- Clamps the outer rings of two screw bearings into an aluminium bearing case.
- Datum: bearing axis, at the exposed face of the rings.
- The outer rings are 15 mm outside and 9 mm inside. They stand 0.5 mm proud of a 25.2 mm boss.
- The 8.9 mm inner ring and an 8.5 mm spacer turn in the middle and must not be touched.
- A moving sleeve with a 26 mm bore comes down around this part. In the hardest stop, its floor halts 2.2 mm above the rings.
- The screw may pull the rings outward with an estimated 1.3 kN for an instant.
- Greased, indoors; 1,200 pieces a year.

There are only 2.2 mm of height and a heavy momentary pull, so I use stiff 301 spring steel, 1.5 mm thick. It is laser cut, countersunk and tumbled.

The ring is 25 mm across, which clears the sleeve by 0.5 mm all round. Its 12.5 mm hole overlaps the outer ring by 1.25 mm and stays 2 mm clear of the turning spacer. Because the bearing rings stand proud of the boss, tightening the screws loads the rings before the retainer can touch the case.

Four M2 countersunk screws sit on a 19.2 mm circle, just outside the bearing seat, with their heads flush. The worst pull gives each 1,300 / 4 = 325 N. Over a stress area of 2.07 mm² that is 157 MPa, besides the tightening load.

The model, in build123d:

```python
"""Bearing retainer."""

import math
from build123d import *

CLEAR = {2: 2.4, 2.5: 2.9, 3: 3.4, 4: 4.5, 5: 5.5, 6: 6.6}  # ISO 273 medium
SUNK_HEAD = 2.24  # head of an ISO 10642 screw, in diameters
SMALL_THREAD = 2
SHOULDER_D = 12.5
RETAINER_D, RETAINER_T, RETAINER_PCD = 25, 1.5, 19.2
RETAINER_SCREWS = [(RETAINER_PCD / 2 * math.cos(a), RETAINER_PCD / 2 * math.sin(a)) for a in map(math.radians, (45, 135, 225, 315))]


class Bored(BasePartObject):
    """A hole from (diameter, depth) points, sunk into the face that the location stands on."""

    def __init__(self, points):
        corners = [(0, 0, 0), *[(d / 2, 0, -z) for d, z in points]]
        if points[-1][0]:
            corners.append((0, 0, -points[-1][1]))
        super().__init__(Solid.revolve(Face(Wire.make_polygon(corners)), 360, Axis.Z), mode=Mode.SUBTRACT)


def countersunk(d, through):
    return [(SUNK_HEAD * d, 0), (CLEAR[d], (SUNK_HEAD * d - CLEAR[d]) / 2), (CLEAR[d], through)]


with BuildPart() as retainer:
    with BuildSketch():
        Circle(RETAINER_D / 2)
        Circle(SHOULDER_D / 2, mode=Mode.SUBTRACT)
    extrude(amount=RETAINER_T)
    with Locations([(x, y, RETAINER_T) for x, y in RETAINER_SCREWS]):
        Bored(countersunk(SMALL_THREAD, RETAINER_T))

result = retainer.part
```
